We need 20,000 a year of the pinion that drives a servo's output gear. It is the most heavily loaded small gear in the train.

Heights are from the gearbox floor. It turns freely on a fixed, hardened 2 mm pin. Between 10.0 and 13.2 an aluminium wheel turns with it and brings in 1.0 N·m at stall. The output gear stands 11 mm away and spans 2.0 to 9.6: 33 teeth, module 0.5, 25°, shift −0.3. The tooth load there is 337 N.

On the same pin another pinion ends at 3.55, and a bush begins at 13.3. A hollow gear beside it comes within 4.4 mm of the axis. Lubrication is by grease only.

Centres of 11 mm with 33 teeth on the gear leave 11 teeth here, for 3:1. The load and the sliding on the pin both call for hard steel, so it is 42CrMo4, turned, reamed, hobbed and hardened.

A shift of +0.3 thickens the teeth at their roots. It leaves 1.27 mm of steel between tooth root and bore. The pinion is 9.6 mm long and fills the space on the pin but for 0.15 mm of play. Its teeth run for 6.4 mm and cover the output gear over 6.0 mm.

At the wheel's end the same teeth are turned down from 6.8 to 6.1 mm over 3.2 mm. This stub presses into a matching hole, so the 1.0 N·m passes by form, and the step gives the wheel a shoulder to seat on.

The bore is 2.02 mm, too small for us to grind, so it is reamed before hardening.

The model, in build123d:

```python
"""Third pinion, drawn upside down: z = 0 is the wheel's end, 13.2 above the gearbox floor, and z runs down toward the floor."""

import math
from collections import namedtuple
from build123d import *

Gear = namedtuple("Gear", "teeth module angle shift backlash")
OUTPUT_FORM = (25, 0.3)
PINION_THINNING, WHEEL_THINNING = 0.015, 0.06  # the wheels are hobbed thin for their hard coat, their press fits and the moulded centres


def stage(pinion_teeth, wheel_teeth, module, form):
    angle, shift = form
    return Gear(pinion_teeth, module, angle, shift, PINION_THINNING), Gear(wheel_teeth, module, angle, -shift, WHEEL_THINNING)


THIRD_PINION, OUTPUT_GEAR = stage(11, 33, 0.5, OUTPUT_FORM)
Serration = namedtuple("Serration", "teeth d root_d land flank")
HUB_SPLINE = Serration(12, 8, 6.9, 0.8, 15)  # between the output shaft and its gear


def pitch_r(gear):
    return gear.teeth * gear.module / 2


def tip_r(gear):
    return pitch_r(gear) + (1 + gear.shift) * gear.module


def root_r(gear):
    return tip_r(gear) - 2.25 * gear.module


Stub = namedtuple("Stub", "gear d length pilot press")
THIRD_WHEEL_T = 3.2
THIRD_STUB = Stub(THIRD_PINION, 6.1, THIRD_WHEEL_T, 5.1, 0.02)
SHAFT_STUB = Stub(HUB_SPLINE, HUB_SPLINE.d, 3.9, 7, 0.02)
FLANK_PRESS, GEAR_EDGE = 0.005, 0.1
THIRD_PINION_L = 9.6
PIN_D = 2
GEAR_BORE = PIN_D + 0.02  # too small to grind, so reamed before hardening, which moves a bore of this size by microns


def polar(r, angle):
    return r * math.cos(angle), r * math.sin(angle)


def section(points):
    """Half the section of a round piece, from (radius, height) corners."""
    with BuildSketch(Plane.XZ) as half:
        with BuildLine():
            Polyline(*points, close=True)
        make_face()
    return half.sketch


def base_r(gear):
    return pitch_r(gear) * math.cos(math.radians(gear.angle))


def half_tooth(gear, r):
    """Half the angle that an involute tooth takes up at radius r."""
    alpha, here = math.radians(gear.angle), math.acos(min(base_r(gear) / r, 1))
    thickness = gear.module * (math.pi / 2 + 2 * gear.shift * math.tan(alpha)) - gear.backlash
    return thickness / (2 * pitch_r(gear)) + math.tan(alpha) - alpha - math.tan(here) + here


def teeth(gear):
    """A gear's outline with a tooth on +x; the teeth run a little past the blank, which gives them their tips."""
    low, high, foot = max(root_r(gear), base_r(gear)), tip_r(gear) + 0.1 * gear.module, root_r(gear) - 0.2 * gear.module
    radii = [low + (high - low) * f for f in (0, 0.08, 0.25, 0.5, 0.75, 1)]
    with BuildSketch() as tooth:
        with BuildLine():
            left, right = ([polar(r, side * half_tooth(gear, r)) for r in radii] for side in (1, -1))
            Spline(*left)
            Spline(*right)
            Line(left[-1], right[-1])
            Polyline(left[0], polar(foot, half_tooth(gear, low)), polar(foot, -half_tooth(gear, low)), right[0])
        make_face()
    with BuildSketch() as outline:
        Circle(root_r(gear))
        with PolarLocations(0, gear.teeth):
            add(tooth.sketch)
    return outline.sketch


def all_round(flank, count):
    """Corners of a toothed outline, from one flank's (radius, half angle) going outward."""
    one = [(r, -a) for r, a in flank] + flank[::-1]
    return [polar(r, a + 2 * math.pi * k / count) for k in range(count) for r, a in one]


def spline(form, inner_d, outer_d, play=0.0):
    """A straight-sided spline between two diameters, with play on each flank."""
    slant = math.tan(math.radians(form.flank))
    return all_round([(d / 2, (form.land + (form.d - d) * slant + 2 * play) / d) for d in (inner_d, outer_d)], form.teeth)


def socket(stub):
    """The broached hole that grips a stub; its floors are round, like the stub's tips."""
    if stub is SHAFT_STUB:
        corners = spline(stub.gear, stub.pilot, stub.d + GEAR_EDGE, -FLANK_PRESS)
    else:
        radii = [(stub.pilot + (stub.d + GEAR_EDGE - stub.pilot) * k / 3) / 2 for k in range(4)]
        corners = all_round([(r, half_tooth(stub.gear, r) - FLANK_PRESS / r) for r in radii], stub.gear.teeth)
    with BuildSketch() as hole:
        Polygon(*corners, align=None)
        Circle((stub.d - stub.press) / 2, mode=Mode.INTERSECT)
    return hole.sketch


def pinion_blank(gear, length, bore, stub=None):
    """Half section; the stub, if there is one, starts at z = 0."""
    r, e = tip_r(gear), GEAR_EDGE
    foot = [(stub.d / 2 - e, 0), (stub.d / 2, e), (stub.d / 2, stub.length), (r, stub.length)] if stub else [(r - e, 0), (r, e)]
    return [(bore / 2, 0), *foot, (r, length - e), (r - e, length), (bore / 2, length)]


blank = pinion_blank(THIRD_PINION, THIRD_PINION_L, GEAR_BORE, THIRD_STUB)
gear = THIRD_PINION
stub = None

height = max(z for _, z in blank)
with BuildPart() as piece:
    revolve(section(blank), Axis.Z)
    extrude(teeth(gear), height, dir=(0, 0, 1), mode=Mode.INTERSECT)
    if stub:
        extrude(socket(stub), height, dir=(0, 0, 1), mode=Mode.SUBTRACT)

result = piece.part
```
